Between the copper coils and the iron of a servo stator, every slot needs insulation. Each motor has twelve slots, so 24,000 pieces a year.

- The slot is 170 mm long. Its floor, 66 mm from the motor's axis, is 17.7 mm wide, and each flank leans outward by 15°.
- Two coil sides lie in it, up to 85.5 mm from the axis, measured along their tooth. They are pushed in from outside, after this piece.
- A film cap closes the slot outside them, under a yoke of 88 mm bore radius; this piece must overlap it.
- End insulators stand on both ends of the teeth; no straight path from coil to iron may stay open there.
- Coil side clearance to the flank is 0.75 mm.
- Test voltage 1,460 V; winding up to 140 °C; resin is poured in later.

One folded strip covers floor and both flanks with no seam, so the liner is a trough of 0.5 mm polyester film, faced with aramid paper for the heat. It is cut on a steel-rule die and folded hot. Polyester stands well over 10 kV/mm, so the test voltage is no strain, and 0.25 mm is left beside the coil.

The trough is 176 mm long. It stands 3 mm out of the iron at each end and laps the end insulators, which lengthens the path from copper to tooth.

Each flank ends in a lip of 4.5 mm, turned in over the coils 86.3 mm out, measured along the tooth. The lips must be held upright against the teeth while the coils are pushed in. A coil that pushed a lip down before it would need 0.5 mm for the film where only 0.25 mm is left, and the lip would stay caught beside it. Once the coils are in, and before the yoke goes on, the lips are folded back over them, where they lap the cap. The folds are rounded, 0.5 mm inside, so the film isn't creased.

The model, in CadQuery:

```python
"""Slot liner. A trough of film that lies on both flanks and the floor of a slot, with two lips that are held open for the coils and then folded over them. x runs along the slot from its middle; z points outward from the slot's floor, 66 mm from the motor's axis."""

from math import cos, radians, sin, tan
import cadquery as cq

STACK_L = 170
SLOTS = 12
SLOT_STEP = 360 / SLOTS
TOOTH_W = 17
TOOTH_ROOT = 66
FILM, CUFF = 0.5, 3  # liners and caps stand so far out of the stack, and the liners lap the insulators
LINER_TOP = 86.3
LINER_LIP = 4.5


def polar(r, angle):
    return cq.Vector(r * cos(radians(angle)), r * sin(radians(angle)))


LINER_HALF_W = TOOTH_ROOT * sin(radians(SLOT_STEP / 2)) - TOOTH_W / 2 * cos(radians(SLOT_STEP / 2))
LINER_BEND_R = 0.5

flank_angle = 90 - SLOT_STEP / 2
lip_angle = 180 - SLOT_STEP / 2
root = cq.Vector(LINER_HALF_W, 0)
top = root + polar(LINER_TOP - TOOTH_ROOT, flank_angle)
lip = top + polar(LINER_LIP, lip_angle)
inward = polar(FILM, lip_angle)  # from the flank into the slot
down = polar(FILM, lip_angle + 90)  # from the lip into the slot

# one half of the section: up the outside, round the lip's end and back down the inside
half = [
    root,
    top,
    lip,
    lip + down,
    top + inward + down,
    root + cq.Vector(-FILM * tan(radians(flank_angle / 2)), FILM),
]

liner = (
    cq.Workplane("YZ")
    .polyline([(p.x, p.y) for p in half] + [(-p.x, p.y) for p in half[::-1]])
    .close()
    .extrude(STACK_L / 2 + CUFF, both=True)
)
# outside of the bends, at the floor and at the lips
liner = liner.edges("|X").edges(">>Z[0] or >>Z[3]").fillet(LINER_BEND_R + FILM)
# inside of the bends
liner = liner.edges("|X").edges(">>Z[1] or >>Z[4]").fillet(LINER_BEND_R)

result = liner
```
